This is the moving jaw of the left screw clamp in a bench bead mill. It presses a steel jar against a fixed jaw and carries one end of it. Jars are 55 to 63 mm long, with spigots 29.5 mm across and 4 mm long, their end edges chamfered 0.6 mm, and are lowered in from above.

Measure from the jar's axis and from the leg's inner face, 70 mm from the fixed jaw. The open jaw rests there and leaves 64 mm. Outward of that face come an 8.5 mm hole, then a turning nut, M8 × 0.75 left-hand, from 2.6 to 11.5 mm, then a 9.5 mm bore. Travel must stop at 12 mm. The clamp's flat back is 38 mm high and 32 mm behind the axis (32.5 near the leg), with a 2 mm corner radius there.

Worst push: 3,000 N mm / 1.71 mm + 109 N from the shaken jar = 1,860 N. It is wiped with detergent and ethanol. We need 400 a year.

The jaw must push, hold up the jar's end and not turn with the nut. I cast plate and spindle as one piece in 17-4PH stainless steel, then machine and age it. A solid block would be 32 × 51 × 38 mm, 62 cm³, for about 12 cm³ of part.

A half-round ledge of 15 mm radius takes the spigot and is open at the top. It is 2.5 mm deep, so a 63 mm jar laid against the fixed jaw still reaches 1.5 mm onto it at full opening. Less the spigot's 0.6 mm chamfer, it rests on 0.9 mm.

The plate's tail ends 31.7 mm behind the axis. That leaves 0.3 mm to the clamp's back, or 0.8 mm near the leg, so the plate can't turn. A 2 mm chamfer clears the corner radius.

The spindle is 11.5 + 12 = 23.5 mm long, so a washer under an M4 screw in its end meets the nut at full travel. A 6.8 mm neck, thinner than the thread's root, lets the threading tool run out before the plate. Stress there is 1,860 / 36.3 = 51 MPa.

CAD program (build123d, mm):

```python
"""Left pressure plate."""

from math import hypot
from build123d import *

PITCH = {3: 0.5, 4: 0.7, 5: 0.8, 6: 1, 8: 1.25, 10: 1.5}
YOKE_H = 38
BACK_Y = 32
YOKE_FILLET = 2
CRADLE_D, CRADLE_RISE = 30, 2
PLATE_T, PLATE_LEDGE, PLATE_PLAY = 6, 2.5, 0.3
SPINDLE_D = 8
SPINDLE_L = 23.5
NECK_D = 6.8
NECK_L = 3.5
NECK_RAMP = 1.6
STOP_TAP = 8.5


def on(point, way):
    """A place whose z points along way."""
    return Plane(point, z_dir=way).location


def blind_hole(place, d, depth, core=None):
    """A hole from place along its -z: d for depth, and below a thread 3 pitches of core drill; it ends in the drill's point."""
    core, end = (core, depth + 3 * PITCH[d]) if core else (d, depth)
    steps = [(core / 2, -depth), (core / 2, -end)] if end > depth else []
    with BuildPart() as hole:
        with BuildSketch(Plane.XZ):
            Polygon((0, 0), (d / 2, 0), (d / 2, -depth), *steps, (0, -end - 0.3 * core), align=None)
        revolve(axis=Axis.Z)
    return place * hole.part


def tapped(place, d, depth):
    return blind_hole(place, d, depth, d - PITCH[d])


def turned(*outline):
    """A body of revolution about z, from its (radius, z) corners."""
    with BuildPart() as body:
        with BuildSketch(Plane.XZ):
            Polygon(*outline, align=None)
        revolve(axis=Axis.Z)
    return body.part


def jaw(x, thick, back):
    """A round-nosed jaw from x outward that reaches back along y."""
    with BuildPart() as part:
        with BuildSketch(Plane.YZ.offset(x)):
            Circle(YOKE_H / 2)
            Rectangle(back, YOKE_H, align=(Align.MIN, Align.CENTER))
        extrude(amount=thick)
    return part.part


def cradle(x, thick):
    """The half ring in which a jar's end lies."""
    with BuildPart() as part:
        with BuildSketch(Plane.YZ.offset(x)):
            Circle(YOKE_H / 2)
            with Locations((0, YOKE_H / 2)):
                SlotCenterToCenter(YOKE_H, CRADLE_D, rotation=90, mode=Mode.SUBTRACT)
            with Locations((0, CRADLE_RISE)):
                Rectangle(YOKE_H, YOKE_H, align=(Align.CENTER, Align.MIN), mode=Mode.SUBTRACT)
        extrude(amount=thick)
    return part.part


def plate_casting(side, stock=0):
    """The moving jaw, its back on x = 0. Its tail slides on the yoke's back and keeps it from turning."""
    with BuildPart() as part:
        add(jaw(-PLATE_T, PLATE_T, BACK_Y - PLATE_PLAY + stock))
        chamfer(part.edges().filter_by(Axis.Z).group_by(Axis.Y)[-1].sort_by(Axis.X)[-1], YOKE_FILLET + stock)
        add(cradle(-PLATE_T - PLATE_LEDGE, PLATE_LEDGE))
        fillet(part.edges().filter_by_position(Axis.X, -PLATE_T, -PLATE_T).filter_by(lambda e: abs(hypot((e @ 0.5).Y, (e @ 0.5).Z) - CRADLE_D / 2) < 0.1), 0.6)
    return part.part if side > 0 else part.part.mirror(Plane.YZ)


SPINDLE = [(NECK_D / 2, 0), (NECK_D / 2, NECK_L - NECK_RAMP), (SPINDLE_D / 2, NECK_L), (SPINDLE_D / 2, SPINDLE_L - 0.8), (SPINDLE_D / 2 - 0.8, SPINDLE_L)]
side = -1

axis = on((0, 0, 0), (side, 0, 0))
with BuildPart() as part:
    add(plate_casting(side))
    add(axis * turned((0, 0), *SPINDLE, (0, SPINDLE_L)))
    add(tapped(axis * Pos(0, 0, SPINDLE_L), 4, STOP_TAP), mode=Mode.SUBTRACT)

result = part.part
```
